Twelve times a year we need the straight middle piece of a folding camera mast. It links two milled fittings whose shoulders stand 170 mm apart; each has a round spigot 35.8 mm across and 24 mm long that points at the other. Each spigot has two M4 threads on its underside, 7 and 17 mm from its shoulder. A signal cable 5.5 mm thick runs from one fitting to the other and should be out of the weather. If the mast is blocked while rising, its actuator can bend this piece with up to 63 N m.

A round tube holds both spigots and hides the cable, so nothing else needs considering. The spigots ask for a bore of 36 mm. I take 40 mm tube with a 2 mm wall, sawn to 170 so that both ends meet the shoulders.

Its section modulus is 2,160 mm³, or about 1,920 across a screw hole, where 63 N m makes 33 MPa, about an eighth of what 6061-T6 bears. The wall leaves enough metal under the screw heads and against knocks.

Four 4.5 mm holes, 7 and 17 mm from each end, take the M4 screws. They go through the lower wall only, so the top stays closed to rain. Two screws in line at each end stop the tube from turning and sliding, while the spigots take the bending. Sawing and drilling finish it before the coat. Plugs 24 mm deep keep the coat out of both ends of the bore, where the spigots have only 0.1 mm of room all round.

CAD program (CadQuery, mm):

```python
"""Boom tube. It lies along y, with its underside toward -z. The origin is on the mast's hinge, so the shoulders stand at y = -20 and y = -190."""

import cadquery as cq

CLEAR = {3: 3.4, 4: 4.5, 5: 5.5, 6: 6.6, 8: 9, 10: 11, 12: 13.5}
BOOM_L = 300
BOOM_D = 40
BOOM_WALL = 2
ROOT_YS = (-20, 22)
NOSE_L = 110
BOOM_YS = (NOSE_L - BOOM_L, ROOT_YS[0])
BOOM_SCREW_YS = [BOOM_YS[0] + 7, BOOM_YS[0] + 17, BOOM_YS[1] - 17, BOOM_YS[1] - 7]

screw_holes = (
    cq.Workplane("XY")
    .pushPoints([(0, y) for y in BOOM_SCREW_YS])
    .circle(CLEAR[4] / 2)
    .extrude(-BOOM_D)
)

tube = (
    cq.Workplane("XZ", origin=(0, BOOM_YS[1], 0))
    .circle(BOOM_D / 2)
    .circle(BOOM_D / 2 - BOOM_WALL)
    .extrude(BOOM_YS[1] - BOOM_YS[0])
    .cut(screw_holes)
)

result = tube
```
